The mast over a roasting spit ends in a short level piece that carries the bar holding the spit's top. It continues a 50 × 50 × 2 mm box tube that rises at 45°; from the point where the two centre-lines cross, a pad 50 mm wide and 76 mm long is welded on top, centred 158 mm along and with its underside 25 mm above the centre-line. A 2 mm cap, welded on, closes the piece's free end against grease and water. In a jam the bar pushes with about 0.5 kN along the level piece, 291 mm to its side, and 60 are needed a year for a greasy, washed kitchen.

The same 50 × 50 × 2 tube in 304 makes the joint simple: both tubes are sawn at 22.5° and their walls meet all round for welding. It also puts the top face 25 mm above the centre-line, where the pad needs it.

The side load gives 500 × 0.291 = 146 N m. The tube's section modulus is 5.74 cm³, so it sees 25 MPa.

The centre-line is 188 mm long, but the pad reaches 196 mm. I saw the free end at 20°, leaning forward at the top. That makes the top face 9 mm longer, and the pad is carried over its whole length. Two saw cuts make the piece.

The model, in FreeCAD:

```python
"""Mast nose."""

import math
import FreeCAD as App
import Part
from FreeCAD import Vector

MAST_TUBE = (50, 50, 2, 3)
MAST_KNEE_Y = 218
MAST_NOSE_Y = 30
MAST_NOSE = 20


def tan(degrees):
    return math.tan(math.radians(degrees))


def bar(w, h, radius, start, end):
    """Solid bar along x, centred on the axis, with rounded long edges."""
    box = Part.makeBox(end - start, w, h, Vector(start, -w / 2, -h / 2))
    return box.makeFillet(radius, [e for e in box.Edges if e.BoundBox.XLength > 1])


def tube(section, start, end, start_cut=0, end_cut=0):
    """Box tube along x; a cut leans by its angle toward +x at the top."""
    w, h, wall, r = section
    outer = bar(w, h, r, start - h, end + h)
    inner = bar(w - 2 * wall, h - 2 * wall, r - wall, start - h, end + h)
    a, b = h * tan(start_cut), h * tan(end_cut)
    corners = [(start - a, -h), (end - b, -h), (end + b, h), (start + a, h)]
    points = [Vector(x, -w, z) for x, z in corners]
    side = Part.Face(Part.makePolygon(points + points[:1]))
    return outer.cut(inner).common(side.extrude(Vector(0, 2 * w, 0)))


result = tube(MAST_TUBE, 0, MAST_KNEE_Y - MAST_NOSE_Y, -22.5, MAST_NOSE)
Part.show(result)
```
